- Slides up and down a fixed aluminium tube, 38 mm in diameter, and so opens the four neck shells of a mannequin through four links.
- Datum: the tube's axis and the collar's top face at rest. The collar moves from 0.5 mm below rest to 15 mm above it. A fixed part begins 18 mm above the datum.
- Links: 3 mm thick, 7 mm wide, on 3 mm pins at 25 mm radius, 4 mm below the top. They stand at 45° to the front-back plane, each 3.05 mm off its radius toward that plane. They lean outward, down to 24° from level.
- Drive: a toothed rack hangs from the collar's left side, its end 29 mm below the top, on two M3 screws at 26 and 36 mm radius.
- Thrust: 50 N, peaks of 150 N, at 31 mm radius, up or down. The pinion meshes 58 mm below the datum, on the rack's outer side, and its 20° teeth also push the rack toward the tube.
- No regular oiling. 30 a year.

The thrust acts 31 mm off the axis, so the collar tries to tilt and jam. On the way down the teeth's side push, tan 20° = 0.364 of the thrust, tilts it the same way. With the collar at its highest, that push acts 58 + 15 - 14.5 = 58.5 mm below the ring's middle, which is worth another 0.364 x 58.5 = 21 mm of offset. The collar runs free if its length on the tube exceeds twice friction times offset: 2 x 0.2 x (31 + 21) = 21 mm. The rack's end lies 29 mm down anyway, so the whole ring is made that high.

Acetal slides dry on aluminium, so the collar needs no bush. The bore is 38.3 mm. One outline serves the full height, which lets it be milled from plate in one set-up and then cross drilled.

Four ears hold the links in slots 3.4 mm wide and 9 mm deep. The slots run out through the ears' outer ends, so that a link can lie down as the neck opens. A link's round end reaches 3.5 mm behind its pin, so each slot keeps its full width to 3.6 mm behind it, and its rounding ends 1.7 mm further in. If the slot ended 1 mm further out, its rounding would foul the link's edges by 0.1 mm. This leaves 0.8 mm of wall to the bore. The pin holes are 2.95 mm, for a press fit.

A lug 10 mm wide carries the rack. Its screw heads are sunk 5 mm, below the top face.

CAD program (FreeCAD, mm):

```python
"""Neck collar. Slides on the neck tube; the rack hangs under its lug and the links stand in its ears."""

import math
import FreeCAD as App
import Part
from FreeCAD import Vector

CLEAR = {3: 3.4, 4: 4.5, 5: 5.5, 6: 6.6, 8: 9}
MILL_R = 3.2
LINK_SIDE = 3.05
COLLAR_H = 29
COLLAR_D = 46
COLLAR_PIN_R = 25
COLLAR_PIN_DOWN = 4
COLLAR_EAR = 12
COLLAR_SLOT_DEEP = 9
COLLAR_BORE, COLLAR_PIN_HOLE, LINK_SLOT, LINK_SLOT_OUT = 38.3, 2.95, (13, 3.4), 1.2  # the slot's rounding begins behind the link's round end
RACK_SCREW_WELL = (6, 5)
NECK_RACK_SCREWS = (26, 36)


def rod(frame, d, z0, z1):
    return Part.makeCylinder(d / 2, z1 - z0, Vector(0, 0, z0)).transformed(frame.toMatrix())


def pos(x, y, z=0):
    return App.Placement(Vector(x, y, z), App.Rotation())


def rot(axis, angle):
    return App.Placement(Vector(0, 0, 0), App.Rotation(axis, angle))


X, Z = Vector(1, 0, 0), Vector(0, 0, 1)
NECK_ARMS = [(-45, -1), (45, 1), (135, -1), (225, 1)]  # each link lies on its hand's side
COLLAR_EARS = [rot(Z, angle) * pos(COLLAR_PIN_R, hand * LINK_SIDE) for angle, hand in NECK_ARMS]


def collar_body():
    body = Part.makeCylinder(COLLAR_D / 2, COLLAR_H, Vector(0, 0, -COLLAR_H))
    blocks = [
        Part.makeBox(16, COLLAR_EAR, COLLAR_H, Vector(-3 - 8, -COLLAR_EAR / 2, -COLLAR_H)).transformed(ear.toMatrix())
        for ear in COLLAR_EARS
    ]
    blocks.append(Part.makeBox(24, 10, COLLAR_H, Vector(NECK_RACK_SCREWS[0] + 3 - 12, -5, -COLLAR_H)))
    body = body.multiFuse(blocks).removeSplitter()
    corners = []
    for e in body.Edges:
        c = e.CenterOfMass
        upright = abs(e.BoundBox.ZLength - COLLAR_H) < 1e-3
        if upright and abs(math.hypot(c.x, c.y) - COLLAR_D / 2) < 1e-3 and abs(c.y) > 1:
            corners.append(e)
    return body.makeFillet(MILL_R, corners)


def link_slot(ear):
    length, width = LINK_SLOT
    r = width / 2
    x0 = LINK_SLOT_OUT - length / 2 + r
    x1 = LINK_SLOT_OUT + length / 2 - r
    z = -COLLAR_SLOT_DEEP
    wire = Part.Wire([
        Part.LineSegment(Vector(x0, -r, z), Vector(x1, -r, z)).toShape(),
        Part.Arc(Vector(x1, -r, z), Vector(x1 + r, 0, z), Vector(x1, r, z)).toShape(),
        Part.LineSegment(Vector(x1, r, z), Vector(x0, r, z)).toShape(),
        Part.Arc(Vector(x0, r, z), Vector(x0 - r, 0, z), Vector(x0, -r, z)).toShape(),
    ])
    return Part.Face(wire).extrude(Vector(0, 0, COLLAR_SLOT_DEEP)).transformed(ear.toMatrix())


collar = collar_body()
collar = collar.cut(Part.makeCylinder(COLLAR_BORE / 2, COLLAR_H + 2, Vector(0, 0, -COLLAR_H - 1)))
for ear in COLLAR_EARS:
    collar = collar.cut(link_slot(ear))
for ear in COLLAR_EARS:
    collar = collar.cut(rod(ear * pos(0, 0, -COLLAR_PIN_DOWN) * rot(X, 90), COLLAR_PIN_HOLE, -COLLAR_EAR / 2 - 2, COLLAR_EAR / 2 + 2))
for x in NECK_RACK_SCREWS:
    collar = collar.cut(rod(pos(x, 0), CLEAR[3], -COLLAR_H - 1, 1))
    collar = collar.cut(rod(pos(x, 0), RACK_SCREW_WELL[0], -RACK_SCREW_WELL[1], 1))

result = collar
Part.show(result)
```
